On the front of a 13 mm force sensor stands an M3 stud, 4.5 mm long, and the post screws on it and passes a pull of up to 42 N to a split ring. The ring is 1 mm thick over its two turns, 5.2 mm inside and 7.2 mm outside, and must swing freely to line up with a tendon. Ten devices a year take five posts each, for use indoors next to a wearer's sleeve.

Two diameters and two holes make this a quick turned part, in 303 stainless. The body is 5.5 mm across and 10 mm long, with 5.3 mm of M3 thread, so the stud goes right in and the post seats on the sensor.

The ring decides the front end. A curved wire can't pass a straight hole through the full 5.5 mm, so the last 4 mm are necked to 3.6 mm and cross-drilled 1.8 mm. The ring is 1 mm thick, but with its curve it would take up 3.6 - √(2.6² - 1.8²) = 1.72 mm of that between sharp mouths, and have less than 0.1 mm of play. Beside that hole about 3.8 mm² of steel remain: 42 / 3.8 = 11 MPa, which is low. Another 1.1 mm stands beyond the hole. The turned outer edges are broken by 0.3 mm, so that they don't snag. Both mouths of the cross hole, where the ring rubs and a sleeve could catch, are broken by 0.3 mm too. This leaves 3 mm of straight hole, in which the ring takes up 3.6 - √(2.6² - 1.5²) = 1.48 mm, so it has about 0.3 mm of play and swings freely.

The model, in build123d:

```python
"""Chain post."""

import math
from build123d import *

STUD_D = 3
STUD_TAPPED = 5.3
STUD_DRILL = 2.5
STUD_DRILLED = 6.5
POST_D, POST_L, POST_NECK_D, POST_NECK_L, POST_HOLE, POST_EYE = 5.5, 14, 3.6, 4, 1.8, 12
BREAK = 0.3  # on turned edges and the cross hole's mouths
UP = (Align.CENTER, Align.CENTER, Align.MIN)


def bar(d, start, end):
    start, end = Vector(start), Vector(end)
    return Solid.make_cylinder(d / 2, (end - start).length, Plane(origin=start, z_dir=end - start))


def turned(outline):
    """An outline of (radius, z), turned about Z."""
    return Solid.revolve(Face(Wire.make_polygon([(r, 0, z) for r, z in outline])), 360, Axis.Z)


def tapped_m3():
    """A blind M3 hole below z = 0."""
    tip = STUD_DRILL / 2 / math.tan(math.radians(59))
    return turned([(0, 0), (0, -STUD_DRILLED - tip), (STUD_DRILL / 2, -STUD_DRILLED), (STUD_DRILL / 2, -STUD_TAPPED), (STUD_D / 2, -STUD_TAPPED), (STUD_D / 2, 0)])


with BuildPart() as post:
    Cylinder(POST_D / 2, POST_L - POST_NECK_L, align=UP)
    chamfer(post.edges().filter_by(GeomType.CIRCLE), BREAK)
    Cylinder(POST_NECK_D / 2, POST_L, align=UP)
    chamfer(post.edges().sort_by(Axis.Z)[-1], BREAK)
    add(Rot(180, 0, 0) * tapped_m3(), mode=Mode.SUBTRACT)
    add(bar(POST_HOLE, (0, -POST_D, POST_EYE), (0, POST_D, POST_EYE)), mode=Mode.SUBTRACT)
    chamfer(post.edges().filter_by(GeomType.BSPLINE), BREAK)  # the cross hole's mouths, where the ring rubs

result = post.part
```
